In a spring-closed holding brake, this is the part that the magnet draws back and the springs push against the friction disc.

- Magnet: inner pole from 13 to 25 mm diameter, with six 4 mm spring pockets at 9.4 mm radius; coil groove 25 to 39; outer pole 39 to 49.
- Springs: 3.6 mm across, 9.3 N each.
- Friction disc: rubs between 31.4 and 37.4 mm diameter.
- Three fixed posts of 5 mm at 21.75 mm radius (30°, 150°, 270°) guide it and take its torque of 0.29 N m. Free play at most 0.5°.
- Shaft: 11.8 mm, turning.
- Travel 0.15 mm. The posts' length is set from the part's thickness, which must repeat within 0.01 mm.
- Surrounding wall: 51 mm inside.
- Dry, hot to 110 °C; 20,000 a year.

It has to carry magnetic flux, lie flat and repeat in thickness, so it is a blank of low-carbon DC01, ground on both faces and blackened.

At 49 mm it reaches the outer pole's rim. The 14 mm hole clears the shaft by 1.1 mm and still gives every spring a whole seat, as the springs come in to 15.2 mm diameter. Flux crosses the plate at the edge of the inner pole through π x 25 x 2.6 = 204 mm². That is over three quarters of the pole area it faces, so 2.6 mm does not choke the magnet.

Three slots, open at the rim and 5.1 mm wide, slide on the posts. Their 0.1 mm of play at 21.75 mm radius is 0.3°, and each post takes only about 4.4 N. The slots end at 19.2 mm radius, 0.5 mm outside the rubbing track. Their corners at the rim are rounded 1.2 mm.

The part in CadQuery (millimetres):

```python
"""Armature. Its three guides slide on the spacers."""

from math import hypot
import cadquery as cq

YOKE_D = 49
BRAKE_R = 21.75
BRAKE_ANGLES = (30, 150, 270)
ARMATURE_T = 2.6
ARMATURE_ID = 14
GUIDE_W = 5.1


guides = (
    cq.Workplane("XY")
    .polarArray(BRAKE_R + 2.5, BRAKE_ANGLES[0], 360, len(BRAKE_ANGLES))
    .slot2D(5 + GUIDE_W, GUIDE_W)
    .extrude(ARMATURE_T)
)

armature = (
    cq.Workplane("XY")
    .circle(YOKE_D / 2)
    .circle(ARMATURE_ID / 2)
    .extrude(ARMATURE_T)
    .cut(guides)
    .edges("|Z")
    .filter(lambda e: abs(hypot(e.Center().x, e.Center().y) - YOKE_D / 2) < 0.01 and abs(e.Center().y) > 0.01)
    .fillet(1.2)
)

result = armature
```
